A kit rack is held to a robot's frame by its two upright 28 mm pipes. At each pipe a fixed jaw takes one half of the round; you design the loose jaw that closes the other half.

Datum: the pipe's axis, at the level of the fixed jaw's foot. The fixed jaw is 85 mm high and its face stops 0.5 mm short of the axis. Two M8 bolts come through it towards you, 37 mm either side of the axis and 53 mm up, and end 17 mm past the axis.

Each bolt may pull 5 kN. The pipe must be squeezed, not just enclosed, and must stay put when a trolley pushes the rack with 500 N. The jaw is fitted from the aisle with one key, working from the bolts' heads. Make 200 a year.

The bolts have to end in this jaw, so its ears are tapped M8 right through. No nut needs a second spanner, and about 16 mm of thread is engaged.

The seat has a 14 mm radius but is only 13.5 mm deep. With the fixed jaw's own 0.5 mm, that leaves a 1 mm gap between the jaws on a pipe, so the bolts squeeze it.

I mill it from 6061-T6 and anodise it black. The body is 56 mm wide and 85 mm high, to bear on the pipe over the fixed jaw's full height. Ears 26 mm high bring the width to 92 mm at the bolts only. Behind the pipe 14 mm of metal remains. Taking all the pressure at the middle, the bending stress there is 5,000 x 37 / (85 x 14² / 6) = 67 MPa, well inside the alloy's strength. The inside corners have 5.5 mm radii for the end mill.

The part in build123d (millimetres):

```python
"""Clamp cap. The loose jaw. With no pipe in it, the bolts draw it up to the fixed one."""

import math
from build123d import *

TOWER = 56
TOWER_H = 85
EAR_W = 92
EAR_H = 26
EAR_Z = 53
EAR_BOLT_X = 37
PIPE, PIPE_NIP = 28, 0.5  # the rack's 28 mm pipe; each seat is so much short of a half round, so that the bolts squeeze it
UP = (Align.CENTER, Align.CENTER, Align.MIN)


def frame(origin, z, x):
    return Plane(origin=origin, x_dir=x, z_dir=z).location


def bored(d, depth):
    return Solid.make_cylinder(d / 2, depth, Plane.XY.offset(-depth))


def cut(cutter, places):
    return [place * cutter for place in places]


def ear_bolts(y):
    return [frame((side * EAR_BOLT_X, y, EAR_Z), (0, math.copysign(1, y), 0), (1, 0, 0)) for side in (-1, 1)]


def jaw_outline():
    """The jaw's full outline, seen along the bolts, with an ear for each bolt."""
    with BuildSketch() as outline:
        Rectangle(TOWER, TOWER_H, align=(Align.CENTER, Align.MIN))
        with Locations((0, EAR_Z)):
            Rectangle(EAR_W, EAR_H)
        fillet(outline.vertices().filter_by(lambda v: abs(v.X) < TOWER / 2 + 1 and 1 < v.Y < TOWER_H - 1), 5.5)  # for the end mill
    return outline.sketch


with BuildPart() as cap:
    extrude(Plane.XZ.offset(-TOWER / 2) * jaw_outline(), TOWER / 2 - PIPE_NIP)
    Cylinder(PIPE / 2, TOWER_H, align=UP, mode=Mode.SUBTRACT)
    add(cut(bored(8, TOWER / 2), ear_bolts(TOWER / 2)), mode=Mode.SUBTRACT)

result = cap.part
```
